- Lifts a 200 g quadcopter as one of four rotors. It hangs under its motor, turns anticlockwise seen from above, and blows down.
- Datum: the flat face of the motor's bell, on the motor's axis.
- The bell has a pilot 1.5 mm thick and 3.5 long, and two M2 threads 5 mm apart. The screws are M2 x 9; each needs at least 2 mm of thread, and the bell has 2.5.
- Room: the next rotor's axis is 76.4 mm away, and the nearest fixed part at the blades' height 36 mm.
- Thrust is 0.49 N in hover and about 1.8 N at full power; peak torque is 20 mN·m.
- Speed reaches 38,000 rpm.
- Used indoors, where knocks are common.
- 10,000 a year.

A diameter of 63.5 mm leaves 12.9 mm to an equal neighbour and about 4.5 mm to the nearest fixed part. Three blades carry the load, up to 13 mm in chord.

I mould it in polycarbonate, which bends before it breaks. At 38,000 rpm a blade of about 0.45 g, centred near 18 mm, pulls some 130 N. On a root of about 11 mm² that is 12 MPa, against roughly 60.

The blades are about 1.5 mm thick beside the hub and 1.2 at the tip, with a round nose and a tail that thins to 0.4. Their outer half rises by about 1 mm, so that the pull of the spin works against the bending from lift.

The hub is 6.5 mm high, which leaves 2.5 mm of a 9 mm screw for the bell. It tapers both ways from its middle, and its holes taper too, so that the part leaves the mould.

The model, in build123d:

```python
"""Propeller CCW."""

import functools
import math
from build123d import *

M2_CLEAR = 2.2
DRAFT = 1
PILOT_D = 1.5
PROP_HOLE_R = 2.5  # T-mount: 1.5 mm pilot, 2 x M2 at 5 mm
PROP_D, HUB_D, HUB_H, BLADES = 63.5, 9, 6.5, 3
PIN_TAPER = 0.07  # draft of the hub's holes, a side
TRAIL_T, CAMBER = 0.4, 0.04
AEROFOIL = [(0, 0), (0, 1.1), (0.1, 1.15), (0.5, 0.9), (0.9, 0.9), (0.95, 1.2), (1, 0)]
STATIONS = [(2.5, 2.2, -2.2, -1.8, -4.4, 1.8), (5, 2.8, -4.8, -1.1, -4.9, 1.7), (9, 3.1, -7.4, -0.6, -5.5, 1.5), (14, 3.4, -8.5, -0.6, -5.75, 1.45),
            (19, 3.9, -8.3, -0.5, -5.5, 1.4), (25, 5, -6, -0.3, -4.5, 1.35), (32, 8, -1.4, -0.5, -3.3, 1.3)]  # coned up, so that spin balances lift


def turned(profile):
    """A solid of revolution about z from (radius, z) corners."""
    with BuildPart() as solid:
        with BuildSketch(Plane.XZ):
            Polygon(*profile, align=None)
        revolve(axis=Axis.Z)
    return solid.part


def camber_line(station, hand, s):
    """The blade's middle at the share s of its chord, as (y, z)."""
    _, lead_y, trail_y, lead_z, trail_z, _ = station
    return hand * (lead_y + s * (trail_y - lead_y)), lead_z + s * (trail_z - lead_z) + CAMBER * (lead_y - trail_y) * 4 * s * (1 - s)


def propeller(hand):
    """hand 1 turns anticlockwise from above, -1 clockwise; both blow down. z = 0 lies on the bell."""
    with BuildPart() as blade:
        for station in STATIONS:
            middle = [(*camber_line(station, hand, s), (full * station[5] + (s == 1) * TRAIL_T) / 2) for s, full in AEROFOIL]
            with BuildSketch(Plane.YZ.offset(station[0])):
                with BuildLine():
                    back, face = [Bezier(*[(y, z + way * half) for y, z, half in middle]) for way in (1, -1)]
                    Line(back @ 1, face @ 1)
                make_face()
        loft()
        Cylinder(PROP_D / 2, 4 * HUB_H, mode=Mode.INTERSECT)
    end = HUB_D / 2 - HUB_H / 2 * math.tan(math.radians(2 * DRAFT))
    hub = turned([(0, 0), (end, 0), (HUB_D / 2, -HUB_H / 2), (end, -HUB_H), (0, -HUB_H)])
    with BuildPart() as prop:
        add(hub)
        with PolarLocations(0, BLADES):
            add(blade.part)
        with BuildSketch():
            Circle(PILOT_D / 2 + PIN_TAPER / 2 + 0.01)
            with PolarLocations(PROP_HOLE_R, 2):
                Circle(M2_CLEAR / 2 + PIN_TAPER)
        extrude(amount=-HUB_H, taper=math.degrees(PIN_TAPER / HUB_H), mode=Mode.SUBTRACT)
    return prop.part


@functools.cache
def make_propeller_ccw():
    return propeller(1)


result = make_propeller_ccw()
```
